The neck of a robot turns on a 20 mm shaft in two 6004 ball bearings (20 × 42 × 12), and a ring is needed between them.
- The outer rings stand against both sides of a housing shoulder that is 12.0 mm wide and 37 mm in bore.
- An M20 × 1 nut clamps both inner rings against a shoulder of the shaft. None of that force may pass through the balls.
- The shaft should have about 0.1 mm of end play in the housing.
- The inner rings are 27 mm across outside; the ring mustn't touch seals or outer rings.
- It turns with the shaft, slowly, ±90°.
- 200 a year.

The length is what matters. At 12.1 mm the ring is 0.1 mm longer than the housing's shoulder is wide, so the nut clamps inner ring, spacer and inner ring into one solid stack, while the outer rings keep 0.1 mm of play. Were it shorter than the shoulder, tightening the nut would squeeze the balls. A general tolerance of ±0.2 mm would allow just that, so the ring must be ordered at 12.1 ±0.02 mm. With the housing's shoulder held to 12.0 ±0.02 mm, the play stays between 0.06 and 0.14 mm.

The outside is 26 mm, just inside the inner rings' 27, so it clears the seals. The bore is 20.2 mm and slips over the shaft without locating on it.

That leaves an end face of about 210 mm², so each kilonewton from the nut means only 5 MPa. Aluminium 6061-T6 is ample. The ring is turned from tube, which leaves little to cut away.

CAD program (build123d, mm):

```python
"""Bearing spacer."""

from build123d import *

BEARING, BEARING_GAP, END_FLOAT = (20, 42, 12), 12, 0.1  # 6004: bore, outside, width; seats k6 and H7


def outline(corners):
    """A face through corners (u, v), rounded where a third number gives a radius."""
    face = Face(Wire.make_polygon([c[:2] for c in corners]))
    for u, v, *radius in corners:
        if radius:
            face = face.fillet_2d(radius[0], [face.vertices().sort_by_distance((u, v, 0))[0]])
    return face if face.normal_at().Z > 0 else -face


SPACER_D, SPACER_BORE, SPACER_L = 26, BEARING[0] + 0.2, BEARING_GAP + END_FLOAT  # the locknut clamps the inner rings on it, not through the balls
profile = ((SPACER_BORE, 0), (SPACER_D, 0), (SPACER_D, SPACER_L), (SPACER_BORE, SPACER_L))

with BuildPart() as piece:
    with BuildSketch(Plane.XZ):
        add(outline([(d / 2, z) for d, z in profile]))
    revolve(axis=Axis.Z)

result = piece.part
```
